Under the front end of a belt conveyor on a vehicle's deck, an opening has to be closed so that dirt slides off forward and nothing can lodge there. The hull's cooling air, 550 m³/h, leaves forward under the belt, whose underside is 167 mm above the deck, so a gap has to stay below it. Taking x to the right and y rearward from the vehicle's middle, and heights from the deck, the conveyor's side plates have inner faces at x −650 and 14. They begin at y −600, 12 mm above the deck, and run forward of that only above 155 mm. The belt's nose ends at y −790, a fence reaches to x −656 and a tray wall stands at x 70. The deck has M6 threads at x −560, −320 and −80, y −586. 60 a year.

One bent sheet can be foot, back, slope and front edge together. I use 2 mm DC01, laser-cut, with three bends of 4 mm inside radius. The foot lies on the deck and has three 6.6 mm holes. From it the back rises to about 102 mm, which stays 53 mm under the conveyor's side plates and leaves 66 mm under the belt, where the air passes at about 3.5 m/s. The top then falls forward at about 22°, so dirt slides off. The front edge turns down flush with the belt's nose and ends 2 mm above the deck. A gap of 0.5 mm would be too little: slope and front edge weigh 24 N, which would bend the plain sheet and lower the edge by about 0.7 mm, so it would rest on the deck and scrape the paint.

At the back the sheet is 665 mm wide, in line with the side plates. Ahead of them there is room, so the right edge widens by 27 mm toward the front and leaves 29 mm to the tray wall.

The bent sheet alone would be open at both ends under the slope, up to about 100 mm high, so dirt that falls beside it could get under it and lodge. So each end has a 2 mm end plate of DC01, welded to back, slope and front edge, and ending 2 mm above the deck. The plates stand 1 to 5 mm inside the side edges, which leaves a corner for the weld, and the right one slants with its edge. Together they weigh 3.6 N, but they stiffen the sheet, so more than 1 mm stays free under the front edge. For welding, the foot is clamped to a flat table and the front edge stands on 2 mm spacers, because a bend half a degree off would move it by 1.6 mm.

CAD program (OpenSCAD, mm):

```openscad
// Apron. Heights count from the ground; the deck's top is at DECK_Z, 692.5.

$fn = 96;
eps = 0.01;

TUBE = 40;
UPPER_Z = 667;
SKIN_T = 1.5;
DECK_T = 4;
FRAME_TOP = UPPER_Z + TUBE / 2;
DECK_Z = FRAME_TOP + SKIN_T + DECK_T;
APRON_X = [-651, 14];
APRON_FRONT_X = 41;
APRON = [[-574, DECK_Z + 2], [-606, DECK_Z + 2], [-606, 797], [-790, 724], [-790, DECK_Z + 2]];
APRON_END_IN = 3;  // from the side edges to the end plates, for their weld
APRON_SCREWS = [for (x = [-560, -320, -80]) [x, -586]];
SCREW_CLEAR = 6.6;  // M6
TRAY_T = 2;

leg = APRON[1].x;
ridge = APRON[2].y;
front = APRON[3].x;
knee = APRON[3].y;
low = APRON[4].y;
slope = atan2(ridge - knee, leg - front);
run = norm([leg - front, ridge - knee]);

function unit(v) = v / norm(v);

// The points of one corner at p, between its neighbours a and b
function corner(a, p, b, radius) =
    radius == 0 ? [p] :
    let (
        back = unit(a - p),
        on = unit(b - p),
        half = acos(back * on) / 2,
        centre = p + unit(back + on) * radius / sin(half),
        first = p + back * radius / tan(half) - centre,
        from = atan2(first.y, first.x),
        sweep = sign(cross(on, back)) * (180 - 2 * half),
        steps = ceil($fn * abs(sweep) / 360)
    )
    [for (i = [0:steps]) centre + radius * [cos(from + sweep * i / steps), sin(from + sweep * i / steps)]];

// A closed outline through [u, v, corner radius]
function outline(points) =
    let (n = len(points), flat = [for (p = points) [p[0], p[1]]])
    [for (i = [0:n - 1]) each corner(flat[(i + n - 1) % n], flat[i], flat[(i + 1) % n], points[i][2])];

// The section of a sheet that lies to the left of a path, with its bends
function bent(path, thick, radius = 0) =
    let (
        last = len(path) - 1,
        ways = [for (k = [0:last - 1]) unit(path[k + 1] - path[k])],
        turns = [for (k = [0:last]) k == 0 || k == last ? 0 : sign(cross(ways[k - 1], ways[k]))],
        near = [for (k = [0:last])
            [path[k].x, path[k].y, turns[k] == 0 ? 0 : radius + (turns[k] > 0 ? thick : 0)]],
        far = [for (k = [last:-1:0])
            let (
                a = ways[max(k - 1, 0)],
                b = ways[min(k, last - 1)],
                q = path[k] + [-a.y - b.y, a.x + b.x] * thick / (1 + a * b)
            )
            [q.x, q.y, turns[k] == 0 ? 0 : radius + (turns[k] < 0 ? thick : 0)]]
    )
    concat(near, far);

// Extrudes a (y, z) section along x
module prism_x(points, start, end) {
    translate([start, 0, 0])
        rotate([90, 0, 90])
            linear_extrude(end - start)
                polygon(outline(points));
}

// The hollow under the slope, drawn to the middle of the sheet, so that the end plates join it as their welds do
middle = bent(APRON, TRAY_T / 2, 5);
hollow = [middle[6], middle[7], [leg - TRAY_T / 2, low, 0], [front + TRAY_T / 2, low, 0]];

module end_plates() {
    intersection() {
        translate([0, 0, DECK_Z])
            linear_extrude(800 - DECK_Z) {
                polygon(outline(bent([[APRON_X[0] + APRON_END_IN, leg], [APRON_X[0] + APRON_END_IN, front]], TRAY_T)));
                polygon(outline(bent([[APRON_FRONT_X - APRON_END_IN, front], [APRON_X[1] - APRON_END_IN, leg]], TRAY_T)));
            }
        prism_x(hollow, APRON_X[0], APRON_FRONT_X);
    }
}

module sheet() {
    difference() {
        prism_x(bent(APRON, TRAY_T, 4), APRON_X[0], APRON_FRONT_X);

        // The slanted side edge, square to the slope
        translate([0, front, knee])
            rotate([slope, 0, 0])
                linear_extrude(280, center = true)
                    polygon([[APRON_FRONT_X, 12], [APRON_X[1], run - 14], [APRON_X[1], run + 60], [60, run + 60], [60, 12]]);

        // The leg and the foot end at the deck's side
        translate([APRON_X[1], leg - 8, DECK_Z - 1])
            cube([60 - APRON_X[1], -500 - (leg - 8), 800 - (DECK_Z - 1)]);

        for (p = APRON_SCREWS)
            translate([p.x, p.y, DECK_Z - eps])
                cylinder(d = SCREW_CLEAR, h = TRAY_T + 2 * eps);
    }
}

union() {
    sheet();
    end_plates();
}
```
